A ring is needed around a 76 mm boat propeller, to guide its flow and carry the whole thruster from a bracket above. Measure aft from the ring's front plane and outward from the shaft axis. The propeller is centred at 21 mm. The bracket's flat face is 51 mm above the axis, with four M3 screws on a 19 mm square centred at 27 mm. Four motor arms, at 45° to the vertical, end in feet 8 mm wide, 9 mm long and 4.5 mm deep at radius 43, centred at 7.5 mm. Four tail vanes at the same angles have equal feet at 38.5 mm, plus 8 mm ears at radius 47 that bear on a plane at 45 mm. Tapping screws of 2.9 mm hold both: one goes inward into the middle of each motor foot, and one forward through each ear. Everything below must stay within 56 mm of the axis. A landing stage can push sideways with 250 N at shaft height. It works submerged; six are needed a year.

Pockets facing both ends, a curved inlet and a flat pad suit printing; a mould would need several slides for six pieces. PA12 takes up little water and yields at about 45 MPa.

The bore is 79 mm, 1.5 mm clear of the blades, and flares at both ends. The outside is 97 mm and the length 45 mm, so the tail's ears bear on the aft end. Foot pockets have 0.25 mm of play and open endwise, so motor and tail slide in from opposite ends.

A 250 N push, 44 mm from the ring's fixed top, bends it. At the pockets, counting only the full-thickness middle, that gives 7800 N mm / 250 mm³, about 31 MPa. The arms inside help further.

The 31 mm square pad has holes for 6 mm long M3 inserts. The same push pulls about 250 × 51 / 19 / 2 = 340 N on each of two inserts, which should be tested.

The part in CadQuery (millimetres):

```python
"""Nozzle. z runs aft from the ring's front plane, and y up to the bracket; the shaft's axis is x = y = 0."""

import cadquery as cq

NOZZLE_BORE_R, NOZZLE_R, NOZZLE_LENGTH = 39.5, 48.5, 45
PAD_HEIGHT = 51
MOUNT_Z, MOUNT_SQUARE = 27, 19
FOOT = (8, 4.5, 9)
FOOT_R, FOOT_PLAY = 43, 0.25
FOOT_SCREW_R = 45.6
EAR_R = 47
EAR_D = 7
ARM_FOOT_Z, VANE_FOOT_Z = 7.5, 38.5
ARM_ANGLES = VANE_ANGLES = (45, 135, 225, 315)  # from x, so each is 45 degrees off the vertical


def rounded_outline(corners):
    """A polygon through (x, y) or (x, y, radius)."""
    points = [c[:2] for c in corners]
    outline = cq.Sketch().polygon(points + points[:1])
    for x, y, radius in (c for c in corners if len(c) == 3):
        outline = outline.vertices(cq.selectors.NearestToPointSelector((x, y, 0))).fillet(radius).reset()
    return outline


def half_section(*corners):
    """(radius, z) corners of a piece that is round about z."""
    return cq.Workplane("XZ").placeSketch(rounded_outline(corners))


def radial(radius, z):
    """A seat at that radius, with z pointing out and y along the shaft."""
    return cq.Workplane("YZ", origin=(radius, 0, z))


def turned(shape, angle):
    """The shape turned about the shaft's axis."""
    return shape.rotate((0, 0, 0), (0, 0, 1), angle)


FOOT_PILOT_D, FOOT_HOLE = 2.3, 3.2  # for tapping screws of 2.9

bore, outside, length = NOZZLE_BORE_R, NOZZLE_R, NOZZLE_LENGTH

# mounting pad
pad_plane = cq.Workplane("XZ", origin=(0, PAD_HEIGHT, MOUNT_Z))
pad = pad_plane.rect(MOUNT_SQUARE + 12, MOUNT_SQUARE + 12).extrude(7).edges("|Y").fillet(6)

ring = half_section(
    (bore, 10, 14),
    (bore + 4, 0, 2.5),
    (outside, 0, 2.5),
    (outside, 15, 20),
    (outside - 1, 22, 20),
    (outside - 1, length, 1.5),
    (bore + 4, length, 1.5),
    (bore, length - 10, 14),
).revolve(360, (0, 0, 0), (0, 1, 0))
nozzle = pad.union(ring)

# bosses for the tail cone's ears
boss = (
    cq.Workplane("XZ", origin=(EAR_R, 0, length - 10))
    .polyline([(0, -9), (0.2, -9), (EAR_D / 2, 0), (EAR_D / 2, 10), (0, 10)])
    .close()
    .revolve(360, (0, 0, 0), (0, 1, 0))
)
pilot = cq.Workplane("XY", origin=(EAR_R, 0, length - 10)).circle(FOOT_PILOT_D / 2).extrude(10)
for angle in VANE_ANGLES:
    nozzle = nozzle.union(turned(boss, angle))
for angle in VANE_ANGLES:
    nozzle = nozzle.cut(turned(pilot, angle))

# pockets, open toward the nozzle's end
for angles, z in ((ARM_ANGLES, ARM_FOOT_Z - FOOT[2] / 2), (VANE_ANGLES, VANE_FOOT_Z + FOOT[2] / 2 - FOOT_PLAY)):
    pocket = radial(FOOT_R + FOOT_PLAY, z).rect(FOOT[0] + 2 * FOOT_PLAY, 2 * FOOT[2]).extrude(-7)
    for angle in angles:
        nozzle = nozzle.cut(turned(pocket, angle))

screw_head = radial(FOOT_SCREW_R, ARM_FOOT_Z).circle(6.2 / 2).extrude(8)
screw_hole = radial(FOOT_SCREW_R, ARM_FOOT_Z).circle(FOOT_HOLE / 2).extrude(4, both=True)
for angle in ARM_ANGLES:
    nozzle = nozzle.cut(turned(screw_head, angle)).cut(turned(screw_hole, angle))

# heat-set inserts M3
inserts = (
    cq.Workplane("XZ", origin=(0, PAD_HEIGHT, MOUNT_Z))
    .rarray(MOUNT_SQUARE, MOUNT_SQUARE, 2, 2)
    .circle(4 / 2)
    .extrude(7.5)
)
nozzle = nozzle.cut(inserts)

result = nozzle
```
